A palletizing robot is bolted to a plate, and the plate to a concrete floor. Origin: the plate's centre, y forward.
- The robot's foot is 610 mm square. Behind it a connector box, 414 mm wide, rests on the plate back to y −470. Eight M20 × 55 screws pass through 30 mm of the foot at (±265, ±185) and (±185, ±265).
- Two 12 mm pins, 40 long, locate the foot at (±286, 0). Half of each stands in the plate.
- M20 floor anchors must lie outside the foot and the box, with room for a socket. Lifting pockets overhang x ±368 to ±568, y 271 to 391 and, removable, −434 to −314.
- A side stop bolts on with two M20 at (−347, 0) and (−347, 60).
- Tilting moment is 22 kN m in work, and 52 kN m for an instant if an axis hits its stop.
- Floor space is 1,300 mm square. People walk beside it, and the floor gets wet.
- 1,500 are needed a year.

A flat piece of this size is plasma-cut from S235 plate, then drilled, reamed and tapped in a jig, and painted.

The thickness is 30 mm. The foot's screws then engage 25 mm of thread, 1.25 times their diameter, with no nuts under the plate. It is also stiff enough. In a crash, 52 kN m over anchor rows 850 mm apart pulls 61 kN on one row. That row lies 160 mm outside the foot's screws, and the plate bends there at about 70 MPa.

The plate is 990 mm square, which puts six 24 mm anchor holes at x ±425 and y −425, 115 and 425, clear of the foot, the box and the front pockets. The rear pockets come off to reach the two under them. The pin holes are reamed 0.02 mm under size, so the pins stay in the plate when the robot is lifted off.

Corners are rounded to 20 mm, and the upper edges and anchor holes have a 1 mm chamfer for hands and feet.

The part in FreeCAD (millimetres):

```python
"""Floor plate."""

import FreeCAD as App
import Part
from FreeCAD import Vector

REAM_STOCK, REAM_SHORT = 0.25, 0.5  # on the diameter; a reamer stops so far before the drill's cone


def grid(xs, ys, z):
    return [Vector(x, y, z) for x in xs for y in ys]


def both(size):
    return -size, size


PLATE_SIZE, PLATE_THICK, PLATE_EDGE = 990, 30, 1
PIN_FIT = 0.02
BASE_BOLTS = grid(both(265), both(185), PLATE_THICK) + grid(both(185), both(265), PLATE_THICK)
BASE_DOWELS = grid(both(286), [0], PLATE_THICK)
ANCHORS = grid(both(425), (-425, 115, 425), PLATE_THICK)
SIDE_STOP_HOLES = grid([-347], (0, 60), PLATE_THICK)


def round_body(profile, place):
    """A profile (radius, z) revolved about the z axis of a place."""
    points = [Vector(radius, 0, z) for radius, z in profile]
    face = Part.Face(Part.makePolygon(points + points[:1]))
    return face.revolve(Vector(0, 0, 0), Vector(0, 0, 1), 360).translated(place)


def tap(d, depth, place):
    return Part.makeCylinder(d / 2, depth, place, Vector(0, 0, -1))


def ream(d, depth, place):
    r, core = (d - PIN_FIT) / 2, (d - REAM_STOCK) / 2
    drilled = depth + REAM_SHORT
    return round_body([(0, 0), (0, -drilled - 0.6 * core), (core, -drilled), (core, -depth), (r, -depth), (r, 0)], place)


def drill(d, depth, edge, place):
    r = d / 2
    return round_body([(0, 0), (0, -depth), (r, -depth), (r, -edge), (r + edge, 0)], place)


def plate(size, radius, thick, edge):
    """Plates that are too long for the tumbler are chamfered round the faces that a hand meets."""
    piece = Part.makeBox(size, size, thick, Vector(-size / 2, -size / 2, 0))
    corners = [e for e in piece.Edges if e.BoundBox.ZLength > thick / 2]
    piece = piece.makeFillet(radius, corners)
    rim = [e for e in piece.Edges if abs(e.CenterOfMass.z - thick) < 1e-4]
    return piece.makeChamfer(edge, rim)


cuts = [tap(20, PLATE_THICK + 5, place) for place in BASE_BOLTS]
cuts += [ream(12, 20, place) for place in BASE_DOWELS]
cuts += [drill(24, PLATE_THICK, PLATE_EDGE, place) for place in ANCHORS]
cuts += [tap(20, PLATE_THICK + 5, place) for place in SIDE_STOP_HOLES]

result = plate(PLATE_SIZE, 20, PLATE_THICK, PLATE_EDGE).cut(cuts)
Part.show(result)
```
